The upright sides of a blasting cabinet's door must keep in water and abrasive mist. Each side has a groove for a seal, and a steel rim round the doorway presses into it.

- Groove: 28 wide and 946 long. Its outer wall is 20 high, its inner wall 15. A fold leaves a 2 mm radius in the outer bottom corner.
- Rim: 3 thick, centred 16.5 from the outer wall. With the door shut its edge stands 14 above the groove's floor; a slammed door brings it to 12.
- At both ends the seal meets another of the same section at a right angle, and the corner must be tight.
- The door is closed by hand, so the seal must give easily, and recover after a night shut.
- Water, glass beads, room temperature.
- 100 a year.

A narrow rim and a hand-closed door call for something soft, so I take closed-cell EPDM sponge, which also stands water and doesn't soak it up. The strip is 28 mm wide to fill the groove and 20 mm high, level with the outer wall. Shut, the rim sinks in 6 mm, a squeeze of 30%. A slam makes that 8 mm, or 40%, for a moment only.

The section is a plain rectangle with one 2 mm bevel, which clears the fold's radius so that the strip lies flat on the floor. A constant section suits extrusion, and each length is simply cut off.

Both ends are mitred at 45 degrees, and the outer edge measures the groove's full 946 mm. The rim then crosses one slanting joint at each corner and never runs along a butt joint. Mitres that only touch would let water through, and the plain groove doesn't grip the strip. So the mitred faces are glued to each other, and the strip to the groove's floor, with an adhesive made for EPDM.

The part in CadQuery (millimetres):

```python
"""Door seal."""

import cadquery as cq

SHEET = 2  # thickness of the door's sheet, and the inside radius of its fold
DOOR_H = 950
SEAL_W, SEAL_T = 28, 20
SEAL_SECTION = ((SHEET, 0), (SEAL_W, 0), (SEAL_W, SEAL_T), (0, SEAL_T), (0, SHEET))
SEAL_OUT_H = DOOR_H - 2 * SHEET

length = SEAL_OUT_H

mitre = (
    cq.Workplane("XY")
    .polyline([(-length / 2, 0), (length / 2, 0), (0, length / 2)])
    .close()
    .extrude(SEAL_T)
)

result = (
    cq.Workplane("YZ")
    .polyline(SEAL_SECTION)
    .close()
    .extrude(length / 2, both=True)
    .intersect(mitre)
    .clean()
)
```
